A sliding gate is moved by a Gall chain to DIN 8150 with 20 mm pitch, 8 mm pins and 15 mm between its plates, and this sprocket pulls it. At 28 N m the pull must be 865 N; the peak is 45 N m, both ways. The shaft is 22 mm across, with a shoulder that faces the sprocket and a 6 × 6 mm key, 16 mm long, that starts 1 mm in front of the shoulder and stands 2.5 mm proud. The chain's middle runs 13 mm in front of the shoulder, and a gearbox cover ends 1 mm behind it. Rain and grit reach the teeth. Production is 4,000 drives a year.

The pull sets the size: 28 / 865 gives a pitch radius of 32.4 mm, which is ten teeth at 20 mm pitch. The root circle is 64.7 − 8 = 56.7 mm, so that the pins rest on it, and the tips reach 75 mm.

The blank is turned from C45 and the teeth are milled. They are then induction hardened against pins and grit, and zinc-plated. They are 10 mm thick, which leaves 2.5 mm to each chain plate. Even with the whole 1,390 N peak at its tip, a tooth bends at 1,390 × 9.1 / 220 = 58 MPa.

A hub 40 mm across and 8 mm long brings the teeth's middle to 13 mm and lengthens the bore to 18 mm. At the peak the key carries 45 / 0.011 = 4,090 N. Over its 10 mm of straight side, 2.5 mm high, that is 164 MPa. Two M4 set screws in the hub, a quarter turn apart, press on key and shaft and stop the sprocket from sliding.

The part in FreeCAD (millimetres):

```python
"""Sprocket."""

import math

import FreeCAD as App
import Part
from FreeCAD import Vector

SHAFT_ANGLE = 30  # as the drive is drawn; the key lies opposite, 30 degrees below the horizontal
LEAD_IN = 0.5
SHAFT_D = 22
KEY_W = 6
HUB_KEYWAY_DEPTH = 2.8
CHAIN_PITCH, CHAIN_PIN_D = 20, 8
SPROCKET_TEETH, SPROCKET_D, SPROCKET_T, SPROCKET_EDGE = 10, 75, 10, 0.5
SPROCKET_ROOT_D = CHAIN_PITCH / math.sin(math.pi / SPROCKET_TEETH) - CHAIN_PIN_D
TOOTH_ROOT_W, TOOTH_BELLY, TOOTH_TIP_W, TOOTH_ROOT_R, TOOTH_TIP_R = 11.5, (33, 10.5), 7.5, 1.6, 1
SPROCKET_HUB_D = 40
SPROCKET_HUB_L = 8
SPROCKET_ANGLE = SHAFT_ANGLE + 180
SET_SCREW = 4


def polar(radius, angle):
    return Vector(radius * math.cos(math.radians(angle)), radius * math.sin(math.radians(angle)), 0)


def turned(outline):
    """The solid of revolution about z of an outline of (radius, z)."""
    points = [Vector(r, 0, z) for r, z in outline]
    face = Part.Face(Part.makePolygon(points + points[:1]))
    return face.revolve(Vector(0, 0, 0), Vector(0, 0, 1), 360)


def bore_outline(d, z0, z1):
    """A through bore with a lead-in at each end, from z1 down to z0."""
    return [(d / 2 + LEAD_IN, z1), (d / 2, z1 - LEAD_IN), (d / 2, z0 + LEAD_IN), (d / 2 + LEAD_IN, z0)]


def corner_arc(r, flank, corner, radius):
    """Three points of the rounding between the circle of radius r about the origin and the flank.

    A positive radius lies outside both circles, a negative one inside both.
    """
    a, b, d = r + radius, flank.Radius + radius, flank.Center.Length
    along = (a**2 - b**2 + d**2) / (2 * d)
    across = math.sqrt(a**2 - along**2)
    u = flank.Center * (1 / d)
    v = Vector(-u.y, u.x, 0)
    centre = min((u * along + v * across, u * along - v * across), key=lambda p: p.distanceToPoint(corner))
    outward = corner - centre
    return [
        centre * (r / a),
        centre + outward * (abs(radius) / outward.Length),
        flank.Center + (centre - flank.Center) * (flank.Radius / b),
    ]


def sprocket_outline():
    """The keyway lies on +x; two teeth lie level in the product."""
    root, tip, step = SPROCKET_ROOT_D / 2, SPROCKET_D / 2, 360 / SPROCKET_TEETH
    root_corner, belly, tip_corner = [
        polar(r, math.degrees(math.asin(w / 2 / r))) for r, w in ((root, TOOTH_ROOT_W), TOOTH_BELLY, (tip, TOOTH_TIP_W))
    ]
    flank = Part.Circle(root_corner, belly, tip_corner)
    # one side of a tooth on +x, from root to tip
    side = corner_arc(root, flank, root_corner, TOOTH_ROOT_R)
    side += [belly]
    side += reversed(corner_arc(tip, flank, tip_corner, -TOOTH_TIP_R))
    tooth = [Vector(p.x, -p.y, 0) for p in side] + [polar(tip, 0)] + side[::-1] + [polar(root, step / 2)]

    points = []
    for k in range(SPROCKET_TEETH):
        middle = k * step - SPROCKET_ANGLE % step
        turn = App.Rotation(Vector(0, 0, 1), middle)
        points += [turn.multVec(p) for p in tooth]
    points.append(points[0])
    arcs = [Part.Arc(*points[i:i + 3]).toShape() for i in range(0, len(points) - 1, 2)]
    return Part.Face(Part.Wire(arcs))


top = SPROCKET_HUB_L + SPROCKET_T
outline = sprocket_outline()
outline.translate(Vector(0, 0, SPROCKET_HUB_L))
sprocket = outline.extrude(Vector(0, 0, SPROCKET_T))
sprocket = sprocket.makeChamfer(SPROCKET_EDGE, [e for e in sprocket.Edges if e.CenterOfMass.z > top - 0.01])

hub = Part.makeCylinder(SPROCKET_HUB_D / 2, SPROCKET_HUB_L)
hub = hub.makeChamfer(LEAD_IN, [e for e in hub.Edges if e.CenterOfMass.z < 0.01])
sprocket = sprocket.fuse(hub).removeSplitter()
sprocket = sprocket.cut(turned([(0, top), *bore_outline(SHAFT_D, 0, top), (0, 0)]))

# keyway and two set screws
sprocket = sprocket.cut(Part.makeBox(SHAFT_D / 2 + HUB_KEYWAY_DEPTH, KEY_W, top, Vector(0, -KEY_W / 2, 0)))
for direction in (Vector(1, 0, 0), Vector(0, 1, 0)):
    sprocket = sprocket.cut(Part.makeCylinder(SET_SCREW / 2, SPROCKET_HUB_D, Vector(0, 0, SPROCKET_HUB_L / 2), direction))

result = sprocket.removeSplitter()
Part.show(result)
```
